- Job: link between two planetary stages in one ring gear of 45 teeth. It carries the first stage's three planets and drives the second stage as its sun.
- Datum: the gear axis, and the carrier face toward the second stage (z = 0, plus toward the motor).
- First planets: 0.8 mm wide, bores 0.96 mm, on a 1.62 mm radius, from z 0.85 to 1.65. A fixed wall stands at z 1.75. The first sun, on the motor's shaft, has its free end at z 0.9.
- Second planets: 18 teeth, module 0.12, 20 degrees, profile shift -0.3, tip radius 1.15 mm, on the same orbit, from z -2.45 to -0.05. The next carrier's face is at z -2.5.
- The ring's tooth tips leave 5.17 mm diameter.
- Second stage ratio: 6:1.
- Load: 2.5 mN m peak at 105 turns a second, greased.
- 20,000 a year.

A ring of 45 and a ratio of 6 fix the sun: 1 + 45/N = 6, so N = 9. Disc, pins and sun are one acetal moulding, which leaves no joint to slip at this size.

The sun is the weak place. Its roots are cut only 1.25 modules deep, which leaves a core of 0.85 mm and 0.04 mm of clearance to the planets' tips. Shear is 16 x 2.5/(π x 0.85³) = 21 MPa. Profile shift of +0.3 matches the planets, and 0.05 mm fillets ease the roots. The free tooth ends are tapered to slide into mesh.

The three 0.9 mm pins carry only 2.5/(1.62 x 3) = 0.5 N each. They end 0.15 mm short of the wall. The disc meets the first sun after 0.1 mm of float, which leaves 0.05 mm, so the pins do not rub on the wall. The disc is 4.8 mm across and 0.8 thick. A flat 0.5 mm deep, opposite one pin, keeps the gate mark inside the turning circle.

The part in build123d (millimetres):

```python
"""First carrier."""

from math import acos, cos, degrees, pi, radians, sin, tan
from build123d import *

WALL = 0.8
LEAD_IN = 0.15
GATE_ROOM = 0.5  # beside the gate mark of a piece that turns
MODULE, SUN_TEETH, PLANET_TEETH, PLANETS = 0.12, 9, 18, 3
ORBIT_R = MODULE * (SUN_TEETH + PLANET_TEETH) / 2
PRESSURE_ANGLE, SHIFT, TOOTH_THINNING = 20, 0.3, 0.16  # shift and thinning in modules
PINION_ADDENDUM, ROOT_DEPTH = 0.8, 1.6  # in modules: blunt tips on the pinions, and 0.07 mm of tip clearance in the first stage
OUTPUT_ROOT_DEPTH = 1.25
SUN_ROOT_FILLET = 0.05
FIRST_W, OUTPUT_W, PLANET_PIN_D, CARRIER_D, GEAR_GAP = 0.8, 2.4, 0.9, 4.8, 0.05
FROM_BASE = (Align.CENTER, Align.CENTER, Align.MIN)
FROM_TOP = (Align.CENTER, Align.CENTER, Align.MAX)
FROM_LEFT = (Align.MIN, Align.CENTER)
SIDES = (-1, 1)


def polar(radius, angle):
    return (radius * cos(radians(angle)), radius * sin(radians(angle)))


def span(x0, x1, width, y=0):
    """A rectangle from x0 to x1."""
    with BuildSketch(mode=Mode.PRIVATE) as shape:
        with Locations((x0, y)):
            Rectangle(x1 - x0, width, align=FROM_LEFT)
    return shape.sketch


def flatted(diameter, flat, turn=0):
    """A round with one flat, which lies toward the angle turn."""
    with BuildSketch(mode=Mode.PRIVATE) as shape:
        Circle(diameter / 2)
        add(span(flat, diameter, diameter), rotation=turn, mode=Mode.SUBTRACT)
    return shape.sketch


def gear(module, teeth, shift, turn=0, thinning=TOOTH_THINNING, addendum=1, dedendum=1.25, root_fillet=0):
    """Spur gear outline with a tooth at the angle turn; each flank is an arc through three points of the involute."""
    pitch_r = module * teeth / 2
    base_r = pitch_r * cos(radians(PRESSURE_ANGLE))
    tip_r, root_r = pitch_r + module * (addendum + shift), pitch_r - module * (dedendum - shift)
    foot_r = max(base_r, root_r)

    def involute(r):
        angle = acos(min(1, base_r / r))
        return tan(angle) - angle

    def flank(r, tooth, side):
        half = (pi / 2 + 2 * shift * tan(radians(PRESSURE_ANGLE)) - thinning) / teeth + involute(pitch_r) - involute(r)
        return polar(r, turn + 360 * tooth / teeth + side * degrees(half))

    edges = []
    for k in range(teeth):
        for side in SIDES:
            edges.append(Edge.make_three_point_arc(*[flank(r, k, side) for r in (foot_r, (foot_r + tip_r) / 2, tip_r)]))
            if foot_r > root_r:
                edges.append(Edge.make_line(flank(root_r, k, side), flank(foot_r, k, side)))
        edges.append(Edge.make_line(flank(tip_r, k, -1), flank(tip_r, k, 1)))
        edges.append(Edge.make_line(flank(root_r, k, 1), flank(root_r, k + 1, -1)))
    face = Face(Wire(edges))
    if root_fillet:
        face = face.fillet_2d(root_fillet, face.vertices().sort_by_distance((0, 0, 0))[:2 * teeth])
    return face if face.normal_at().Z > 0 else -face


def pinion_teeth(module, teeth, width, turn=0, dedendum=ROOT_DEPTH, root_fillet=0):
    """Teeth under Z = 0, chamfered at their free end so that they slide into mesh."""
    tip_r = module * (teeth / 2 + PINION_ADDENDUM + SHIFT)
    with BuildPart(mode=Mode.PRIVATE) as pinion:
        extrude(gear(module, teeth, SHIFT, turn, addendum=PINION_ADDENDUM, dedendum=dedendum, root_fillet=root_fillet), amount=-width)
        Cone(tip_r - module, tip_r - module + width, width, align=FROM_TOP, mode=Mode.INTERSECT)
    return pinion.part


def carrier_outline():
    return flatted(CARRIER_D, CARRIER_D / 2 - GATE_ROOM, 180)


def carrier_disc(planet_width, pin_d):
    with BuildPart(mode=Mode.PRIVATE) as disc:
        extrude(carrier_outline(), amount=WALL)
        with PolarLocations(ORBIT_R, PLANETS):
            Cylinder(pin_d / 2, WALL + planet_width, align=FROM_BASE)
        chamfer(disc.edges().group_by(Axis.Z)[-1], LEAD_IN)
    return disc.part


with BuildPart() as carrier:
    add(carrier_disc(FIRST_W, PLANET_PIN_D))
    add(pinion_teeth(MODULE, SUN_TEETH, OUTPUT_W + GEAR_GAP, dedendum=OUTPUT_ROOT_DEPTH, root_fillet=SUN_ROOT_FILLET))

result = carrier.part
```
